The end piece of a lift's crank pin has two jobs: it clamps a bearing, and it tells two sensors where the crank stands. Datum: the outer end of the bearing's inner ring.

- The inner ring has a 20 mm bore and an end face 24 mm across. The pin inside it ends 0.3 mm short of the datum.
- One M6 x 16 socket screw, with a head 10 mm across and 6 high, enters the pin, whose thread is 15 mm deep. Clamping force: 6 kN.
- Two inductive sensors, with a 5 mm range, face the piece at the ends of the stroke. Their faces lie 11 mm from the datum, and nothing may touch them.
- The bearing's outer ring tilts slightly and starts 2 mm behind the datum.
- 1,500 a year.

An inductive sensor wants a broad, flat steel target close to it, and a screw head would be a poor one. So the washer is a thick disc, 28 mm in diameter and 9 mm high, with the screw sunk into it. Its face stands 2 mm from the sensors, well inside their 5 mm range.

The counterbore is 11 mm wide and 7 deep, so the head ends 1 mm below the face. Under it remain 2 mm of steel. At 6 kN they shear round the head's edge with 6,000 / (π × 10 × 2) = 95 MPa, which this steel carries. The screw then reaches 13.7 mm into the pin, short of the thread's end.

The flat back covers the inner ring's end face and stays 2 mm off the outer ring. Everything is round, so it is turned from free-cutting bar, with a 0.5 mm chamfer at the face.

The model, in FreeCAD:

```python
"""Crank washer."""

import FreeCAD as App
import Part
from FreeCAD import Vector

CLEAR = {3: 3.4, 4: 4.5, 5: 5.5, 6: 6.6, 8: 9, 10: 11}  # ISO 273 medium
LEAD_IN = 0.5

WASHER_T = 2
WASHER_D, WASHER_SINK = 28, (11, 7)  # the crank pin's screw is sunk into its washer, whose face is the lift sensors' target, 2 from them

CRANK_THREAD = 6
CRANK_WASHER_H = WASHER_T + WASHER_SINK[1]

washer = Part.makeCylinder(WASHER_D / 2, CRANK_WASHER_H)
rim = [e for e in washer.Edges if abs(e.CenterOfMass.z - CRANK_WASHER_H) < 0.001]
washer = washer.makeChamfer(LEAD_IN, rim)

hole = Part.makeCylinder(CLEAR[CRANK_THREAD] / 2, CRANK_WASHER_H)
counterbore = Part.makeCylinder(WASHER_SINK[0] / 2, WASHER_SINK[1], Vector(0, 0, CRANK_WASHER_H - WASHER_SINK[1]))
washer = washer.cut(hole).cut(counterbore)

result = washer
Part.show(result)
```
